On an unmanned helicopter, a servo sets the tail rotor's pitch through a thin steel rod, threaded M3 over its whole length. The rod alone is too slender. Design the stiffener that goes round it.

- The rod's two ball joints are 219 mm apart, centre to centre.
- Each joint's shank reaches 16 mm from its ball's centre toward the middle, and must not be jammed by the stiffener.
- The servo can push or pull with 2 N m on a 12 mm horn, which is 167 N.
- The tail rotor turns at 5,400 rpm, so it shakes the rod at 90 Hz. The rod's own bending must stay well away from that.
- It moves with the rod, in the open under the tail boom, in rain and down to -30 °C.
- Ten a year, as light as is practical.

Bare, the M3 rod buckles at π² × 205,000 × 1.6 / 219² = 68 N, far under the servo's 167 N. Its first bending also comes near 90 Hz, right on the tail rotor's speed.

A 6 mm tube of aluminium 6061 with a 1.4 mm wall cures both. Its second moment is 58 mm⁴, so it buckles only at about 830 N. Rod and tube together bend near 220 Hz.

The bore is 3.2 mm, which leaves 0.1 mm all round the rod for adhesive. Bonded along its length, the tube can't rattle.

Between the two shanks there are 219 - 32 = 187 mm. The tube is 186 mm long, so it supports nearly the whole free rod and still leaves 1 mm in all at the joints.

It weighs about 10 g. It is drawn tube, sawn to length and anodised. A 1.4 mm wall is not a usual stock size, so the tube is bought as 6 x 1.5 and its 3 mm bore is opened to 3.2 mm before anodising, with a long drill from both ends.

The model, in build123d:

```python
"""Pushrod tube. Keeps the tail pushrod from buckling and from humming."""

from build123d import *

TAIL_X = -1525
TAIL_SERVO_X = -1270
PUSHROD_TUBE = (6, 1.4)
CRANK_ARM = 36
BALL_LINKS = {4: dict(ball=10, collar=6, under=7, over=5, eye=15, wide=4.5, shank=7, reach=20), 3: dict(ball=7, collar=4.4, under=5, over=3.5, eye=10.5, wide=3, shank=5, reach=16)}
PUSHROD_TUBE_L = TAIL_SERVO_X - TAIL_X - CRANK_ARM - 2 * BALL_LINKS[3]["reach"] - 1
CUT = Mode.SUBTRACT


def tube(d, wall, length):
    with BuildPart() as part:
        with BuildSketch():
            Circle(d / 2)
            Circle(d / 2 - wall, mode=CUT)
        extrude(amount=length)
    return part.part


result = tube(*PUSHROD_TUBE, PUSHROD_TUBE_L)
```
